Round the top of a granite base runs a painted rim; this is its rear panel, which is also the machine's connector panel. Heights count from the granite's top, widths from the middle toward the machine's right. It is welded at both corners to side panels whose faces lie 1600 mm apart. They run from −2 to 203 high with a rounded 55 mm upper edge, reach 86 mm inward and turn down in a lip to 178. Two folded bellows stick to the inner lip by hook-and-loop tape, with end plates 21.5 mm high that reach from 178.5 to 200. Six M25 sockets with nuts 30 mm across flats must be reached from behind; five of their cables run forward in a track at width 535, the sixth to a motor at width 145. A 4 mm switch cable and two 6 mm air tubes come in at widths 400, 425 and 450, height 20, through grommets for 11 mm holes. Four M5 earth screws are needed beside the sockets. Volume: 60 a year.

The corners settle the section, because it has to meet the side panels all along the mitre. I laser the blank from 2 mm DC01, form the large edge and the lip, weld it into the frame and paint it white. Steel welds and grinds flush easily at the visible corners. The mitre is cut to the inner skin, so the outside opens into a groove for the weld. Over its last 5 mm, at the lip's bend, the panels end square and leave a 5 mm square hole in each corner, which is filled with weld.

The lip is 25 mm high, and flat for 21 mm, up to 199, where its bend of 4 mm outer radius begins. The bellows' 21.5 mm end plates reach 1 mm past that, where the lip falls back by 0.13 mm; their tape takes that up.

The sockets sit in two rows, at heights 30 and 70 and widths 505, 545 and 585, close to the cable track. A nut measures 34.6 mm over its corners, so a 40 mm pitch leaves 5 mm between neighbours. Their holes are 25.2 mm. The switch cable and the air tubes get three 11 mm holes straight in line with them. Four 5.5 mm holes for earth screws stand at both sides of the sockets. On the inside, a 12 mm circle round each of them is masked before painting, because the earth lugs need bare steel.

The part in CadQuery (millimetres):

```python
"""Rim rear. Its outer face lies at y = 0 and +y leads into the machine, so +x points to the machine's left; z counts from the granite's top."""

import math
import cadquery as cq

SHEET, BEND = 2, 2
EDGE_BREAK = 0.3  # on the cut edges that a hand meets, where a sheet is too large to tumble
RIM_W, RIM_LOW, RIM_TOP, RIM_B, RIM_R, RIM_LIP = 1600, -2, 203, 86, 55, 178
SOCKETS = [(x, z) for x in (505, 545, 585) for z in (30, 70)]
GROMMETS, EARTH_STUDS = [(x, 20) for x in (400, 425, 450)], [(450, 70), (640, 30), (640, 70), (450, 110)]
METRIC = {2.5: (0.45, 2.9, 4.5, 2, 5), 3: (0.5, 3.4, 5.5, 2.5, 6.5), 4: (0.7, 4.5, 7, 3, 7.5), 5: (0.8, 5.5, 8.5, 4, 9.5),
          6: (1, 6.6, 10, 5, 11), 8: (1.25, 9, 13, 6, 14.5), 10: (1.5, 11, 16, 8, 17.5), 24: (3, 26, 36, 19, 40)}


def whole(half):
    return [*half, *[(-x, y) for x, y in reversed(half)]]


def rim_panel(length, edge_break):
    """Mitred on its inner skin, so that the corner opens into a groove for the weld."""
    half, radius = length / 2, RIM_R - SHEET
    bend_z = RIM_TOP - RIM_R
    diagonal = radius * math.sqrt(0.5)

    # The large bend grows outwards from its mitred inner skin
    mitre = (
        cq.Workplane("XY", origin=(0, 0, RIM_LOW))
        .polyline(whole([(half, 0), (half - 2 * RIM_B, 2 * RIM_B)]))
        .close()
        .extrude(RIM_TOP - RIM_LOW)
    )
    blank = (
        cq.Workplane("YZ")
        .moveTo(RIM_R, bend_z)
        .lineTo(SHEET, bend_z)
        .threePointArc((RIM_R - diagonal, bend_z + diagonal), (RIM_R, RIM_TOP - SHEET))
        .close()
        .extrude(half, both=True)
        .intersect(mitre)
    )
    bend = cq.Workplane(obj=blank.faces("%CYLINDER").val().thicken(SHEET))

    # Upright face
    front = (
        cq.Workplane("XY", origin=(0, 0, RIM_LOW))
        .box(2 * (half - SHEET), SHEET, bend_z - RIM_LOW, centered=(True, False, False))
        .edges("|X and <Z")
        .chamfer(edge_break)
    )

    # Top
    flat = RIM_B - 2 * SHEET - 1
    top = (
        cq.Workplane("XY", origin=(0, 0, RIM_TOP))
        .polyline(whole([(half - RIM_R, RIM_R), (half - flat, flat)]))
        .close()
        .extrude(-SHEET)
    )

    # Lip with its small bend
    outer = BEND + SHEET
    lip = (
        cq.Workplane("YZ")
        .moveTo(RIM_B, RIM_LIP)
        .lineTo(RIM_B, RIM_TOP - outer)
        .tangentArcPoint((-outer, outer))
        .lineTo(flat, RIM_TOP)
        .lineTo(flat, RIM_TOP - SHEET)
        .lineTo(RIM_B - outer, RIM_TOP - SHEET)
        .tangentArcPoint((BEND, -BEND))
        .lineTo(RIM_B - SHEET, RIM_LIP)
        .close()
        .extrude(half - RIM_B, both=True)
        .edges("|X and <Z")
        .chamfer(edge_break)
    )
    return front.union(bend).union(top).union(lip)


panel = rim_panel(RIM_W, EDGE_BREAK)
for d, spots in ((25.2, SOCKETS), (11, GROMMETS), (METRIC[5][1], EARTH_STUDS)):
    holes = cq.Workplane("XZ").pushPoints([(-x, z) for x, z in spots]).circle(d / 2).extrude(-SHEET)
    panel = panel.cut(holes)

result = panel
```
